- Rigid ring of a soft ink bag; it also leads ink through filters to a print chip.
- In mm: x from the nozzle face, y from the contact wall, z from mid-width.
- It fills a glass-filled PBT frame that it can't bond to. That frame's inner wall lies 1.8 inside a 78 × 60 body and a 13.5 × 20 snout, with a T rib 2.8 wide round the body; at the snout's front corner the wall steps in to y 3.1, as far as x 4.4. Its ink pipe ends at x 5.4, y 10. Its filling hole, 5.5 wide, goes through the wall at x 13.5, y 39.3, from a round recess outside, 13.5 wide and 0.7 deep. A gate hole, 3.6 wide and countersunk outside, goes through the wall at x 55, y 60.
- Two polypropylene films are heat sealed to it at z ±5. Their moving panels, 58.6 × 40.6 about (52.5, 30), sink to z ±1 and need 5 of free film all round.
- Two filter meshes, 9.2 × 7 × 0.15, about (13.1, 10).
- A 3 mm steel ball at x 15 closes it after filling.
- Airtight at 2.5 kPa of suction; 500,000 a year.

Heat sealing to polypropylene film asks for polypropylene. It is moulded as a second shot straight into the PBT frame, where it shrinks round the T rib and, through a collar reaching x 6.6, round the end of the ink pipe.

The ring's inner face is 4.7 mm in from the outline, which leaves the films their 5 mm. Its flat lands at z ±5 are about 2.7 mm wide for the seal.

The filter chamber stands only 1.5 mm either side of the middle, so ink can pass under the films to both meshes. Each mesh lies in a bead that is melted over it by 0.8 mm, leaving a 7.6 × 5.4 mm opening.

The port grips the 3 mm ball in a 2.8 mm bore. A 2.5 mm throat stops it going through, and the mouth is staked down to 2.6 mm behind it.

The part in CadQuery (millimetres):

```python
"""Inner frame, drawn as staked.

It is moulded with each filter's bead upright, 0.75 thick and 1.06 high round an open 9.5 x 7.3 seat, and with the port's mouth 2.8 wide.
"""

from math import radians, tan
import cadquery as cq

DRAFT = 1
SLOPE = tan(radians(DRAFT))
LENGTH, DEPTH, WIDTH, CORNER_R = 91.5, 60, 19.2, 14
SNOUT_L, SNOUT_D, SNOUT_R, TIP_R = 13.5, 20, 2, 1.2
HALF = WIDTH / 2
RIM = 1.1
WALL = 1.8
KEY_X, KEY_NECK, KEY_HEAD = 8, (1.1, 1.2), (0.8, 2.8)  # a T rib that the inner frame shrinks onto: its start; height and width of neck and head
KEY_TOP = WALL + KEY_NECK[0] + KEY_HEAD[0]
PIPE_X, PIPE_WALL, PIPE_BEAD = 5.4, 1.1, (0.9, 0.5)  # the standpipe's end and wall; length and height of the bead that the inner frame shrinks round
PORT_Y, BOSS_D, BOSS_SUNK, BOSS_PROUD = 39.3, 13.5, 0.7, 0.1
NECK_D = 5.5
PLUG_X, PLUG_D = 55, 3.6  # gate plug of the second shot
PLUG_SUNK, SINK_ANGLE = 0.05, 82
BALL_D, PORT_MOUTH = 3, 4.2
BALL_X, PORT_RING, PORT_D, PORT_THROAT = SNOUT_L + BALL_D / 2, 2.6, 2.8, 2.5  # the seat is 0.2 tight, and its mouth is staked to a ring over the ball
COVER_R = 2.2
COVER_STEP, STEP_ANGLE, STEP_R = (3.9, 2.4), 75, (0.35, 1.35)  # the rim steps in at the snout's front corner: where, how steeply, and its two radii
BAND, LAND_Z, COLLAR_X = 4.7, 5, 6.6  # its inner face from the outside; height of the sealing lands; its face behind the standpipe
FILTER_X, FILTER_L, FILTER_W, FILTER_T, FILTER_Z = 13.1, 9.2, 7, 0.15, 1.5
FILTER_LAP, FILTER_PLAY, BEAD_W, BEAD_H = 0.8, 0.3, 0.9, 0.6
SLOT, THROAT = (13, 1.8), (4.8, 1.5)  # the ink's way at the die, and at the filter chamber
FLEX_SEAT = 0.2
HEAD_Y = SNOUT_D / 2
DIE_T, GLUE_T = 0.55, 0.2
SEAT_X = FLEX_SEAT + DIE_T + GLUE_T
LOW = (True, True, False)


def rounded(corners, z=0):
    """A wire at height z through corners (x, y, radius)."""
    points = [cq.Vector(x, y, z) for x, y, _ in corners]
    face = cq.Face.makeFromWires(cq.Wire.makePolygon(points, close=True))
    for point, (_, _, r) in zip(points, corners):
        face = face.fillet2D(r, [min(face.Vertices(), key=lambda v: (v.Center() - point).Length)])
    return face.outerWire()


def block(x0, x1, y0, y1, z0, z1):
    return cq.Workplane(origin=(x0, y0, z0)).box(x1 - x0, y1 - y0, z1 - z0, centered=False)


def drafted(outline, z0, z1):
    """A prism from z0 that narrows by the draft toward z1; outline(more) gives its corners, set in by more."""
    ends = [rounded(outline(abs(z - z0) * SLOPE), z) for z in (z0, z1)]
    return cq.Workplane(obj=cq.Solid.makeLoft(ends, True))


def body_corners(inset, least=0.6):
    """The cartridge's outline, set in by inset."""
    return [(inset, inset, least), (LENGTH - inset, inset, CORNER_R - inset), (LENGTH - inset, DEPTH - inset, CORNER_R - inset),
            (SNOUT_L + inset, DEPTH - inset, CORNER_R - inset), (SNOUT_L + inset, SNOUT_D - inset, SNOUT_R + inset),
            (inset, SNOUT_D - inset, max(TIP_R - inset, least))]


def cover_corners(inset):
    """The outline inside the rim, with its step."""
    more, angle = inset - RIM, radians(STEP_ANGLE)
    x, y, radius = COVER_STEP[0] + more * tan(angle / 2), COVER_STEP[1] + more, COVER_R - more
    return [(inset, y, radius), (x, y, STEP_R[0] + more), (x + (y - inset) / tan(angle), inset, STEP_R[1] - more), *body_corners(inset, radius)[1:]]


def room_corners(more):
    """The inner frame's own opening, at the lands and set in by more."""
    inset = BAND - LAND_Z * SLOPE + more
    return [(max(x, COLLAR_X + more), y, radius) for x, y, radius in body_corners(inset, 1 - more)]


def standpipe(x0=SEAT_X, x1=None, wall=0):
    """The ink's way from the die's seat to the filter chamber; or a length of it, with a wall round it."""
    end = FILTER_X - FILTER_L / 2 + FILTER_LAP
    x1 = x1 or end + 0.2
    sections = []
    for x in (x0, x1):
        width, height = [a + (b - a) * (x - SEAT_X) / (end - SEAT_X) + 2 * wall for a, b in zip(SLOT, THROAT)]
        section = cq.Sketch().rect(width, height).vertices().fillet(0.4 + wall)
        sections.append(section.moved(cq.Location(cq.Vector(0, 0, x - x0))))
    return cq.Workplane("YZ", origin=(x0, HEAD_Y, 0)).placeSketch(*sections).loft()


def fill_port(mouth=PORT_D):
    """Lead-in, mouth, the ball's seat, and the throat that it stops against."""
    seat = BALL_X - SNOUT_L + BOSS_PROUD
    bore = [(0, PORT_MOUTH), (0.4, mouth), (seat - 0.8, mouth), (seat - 0.5, PORT_D), (seat + 0.5, PORT_D), (seat + 0.8, PORT_THROAT), (BAND + 1, PORT_THROAT)]
    return (
        cq.Workplane("XY", origin=(SNOUT_L - BOSS_PROUD, PORT_Y, 0))
        .polyline([(BAND + 1, 0), (0, 0), *[(x, diameter / 2) for x, diameter in bore]])
        .close()
        .revolve(360, (0, 0, 0), (1, 0, 0))
    )


# Filter chamber: it stands lower than the lands, so ink passes under the film to the mesh; its beads stand clear of them, for the staking tool
bead_l, bead_w = FILTER_L + 2 * BEAD_W, FILTER_W + 2 * BEAD_W
filter_place = cq.Workplane(origin=(FILTER_X, HEAD_Y, 0))
chamber = (
    block(WALL, FILTER_X + bead_l / 2, WALL, SNOUT_D - WALL, 0, FILTER_Z)
    .union(filter_place.box(bead_l, bead_w, FILTER_Z + BEAD_H, centered=LOW))
    .cut(filter_place.box(FILTER_L - 2 * FILTER_LAP, FILTER_W - 2 * FILTER_LAP, LAND_Z, centered=LOW))
    .cut(filter_place.workplane(offset=FILTER_Z).box(FILTER_L + FILTER_PLAY, FILTER_W + FILTER_PLAY, FILTER_T, centered=LOW))
)

# The key round the middle of the outer frame
key = (
    cq.Workplane()
    .add(rounded(body_corners(WALL - 0.3)))
    .toPending()
    .extrude(KEY_NECK[1] / 2)
    .union(drafted(lambda more: body_corners(WALL + KEY_NECK[0] + more, 0.6 - more), 0, KEY_HEAD[1] / 2))
    .cut(drafted(lambda more: body_corners(KEY_TOP + more, 0.6 - more), KEY_HEAD[1], 0))
    .cut(block(0, KEY_X, 0, DEPTH, -1, KEY_HEAD[1]))
)

# One half fills the outer frame up to the lands, and is mirrored
land_inset = WALL + (HALF - LAND_Z) * SLOPE
inner = (
    drafted(lambda more: cover_corners(land_inset + more), LAND_Z, 0)
    .cut(drafted(room_corners, LAND_Z, 0).cut(chamber))
    .cut(key)
    .mirror("XY", union=True)
)

# Fill boss and gate plug, rooted in the band behind the key
boss_place = cq.Workplane("YZ", origin=(SNOUT_L - BOSS_PROUD, PORT_Y, 0))
boss = boss_place.circle(BOSS_D / 2).extrude(BOSS_PROUD + BOSS_SUNK)
neck = boss_place.circle(NECK_D / 2).extrude(BOSS_PROUD + KEY_TOP + 0.5)
flare = tan(radians(SINK_ANGLE / 2))
plug = (
    cq.Workplane("XY", origin=(PLUG_X, DEPTH, 0))
    .polyline([
        (0, -PLUG_SUNK),
        (PLUG_D / 2 + 0.5 - PLUG_SUNK * flare, -PLUG_SUNK),
        (PLUG_D / 2, -0.5 / flare),
        (PLUG_D / 2, -KEY_TOP - 0.5),
        (0, -KEY_TOP - 0.5),
    ])
    .close()
    .revolve(360, (0, 0, 0), (0, 1, 0))
)
inner = inner.union(boss).union(neck).union(plug)

# Standpipe with its bead, the ink's way, and the port
result = (
    inner
    .cut(standpipe(WALL - 0.3, PIPE_X, PIPE_WALL))
    .cut(standpipe(PIPE_X - PIPE_BEAD[0], PIPE_X, PIPE_WALL + PIPE_BEAD[1]))
    .cut(standpipe())
    .cut(fill_port(PORT_RING))
)
```
